Behind the rubber wiper of an actuator's sliding rod sits a second barrier. It catches the fine fibre and dust that pass the wiper, and keeps a film of grease on the rod.

- The rod is 20 mm across, chromed, and slides up to 320 mm/s over 300 mm.
- The seat is a 28 mm bore. The wiper's back and the rod bush's seat leave 3 mm between them.
- Drag must stay small, since wiper and barrier together may cost about 10 N.
- It must fit without tools, through the open front of the housing.
- 0 to 40 °C, with mineral grease.
- 500 a year.

A soft, absorbent ring does both jobs: felt holds grease and traps fibre, and it presses only lightly on the rod. The ring is flat, so a steel-rule die cuts it from sheet in one stroke.

It is 28 mm outside, to fill the seat, and 3 mm thick, to fill the gap, so dust finds no way round it. The bore is 19.6 mm. That is 0.2 mm a side under the rod's size, enough to stay in touch all round. The drag has to be measured together with the wiper's.

The part in build123d (millimetres):

```python
"""Scraper felt."""

from build123d import *

SCRAPER_D = 28
FELT_T = 3
ROD_D = 20


def broken(points):
    """A turned section (diameter, z); a third number is the chamfer on that corner."""
    out = []
    for before, here, after in zip(points[-1:] + points[:-1], points, points[1:] + points[:1]):
        if len(here) == 2:
            out.append(here)
            continue
        for other in (before, after):
            way = Vector((other[0] - here[0]) / 2, other[1] - here[1]).normalized() * here[2]
            out.append((round(here[0] + 2 * way.X, 4), round(here[1] + way.Y, 4)))
    return out


def turned(points):
    with BuildSketch(Plane.XZ) as half:
        with BuildLine():
            Polyline(*[(d / 2, z) for d, z in broken(points)], close=True)
        make_face()
    return half.sketch


FELT_BORE = ROD_D - 0.4
outer = SCRAPER_D
bore = FELT_BORE
length = FELT_T
edge = 0

with BuildPart() as part:
    corner = (edge,) if edge else ()
    revolve(turned([(bore, 0), (outer, 0, *corner), (outer, length, *corner), (bore, length)]), Axis.Z)

result = part.part
```
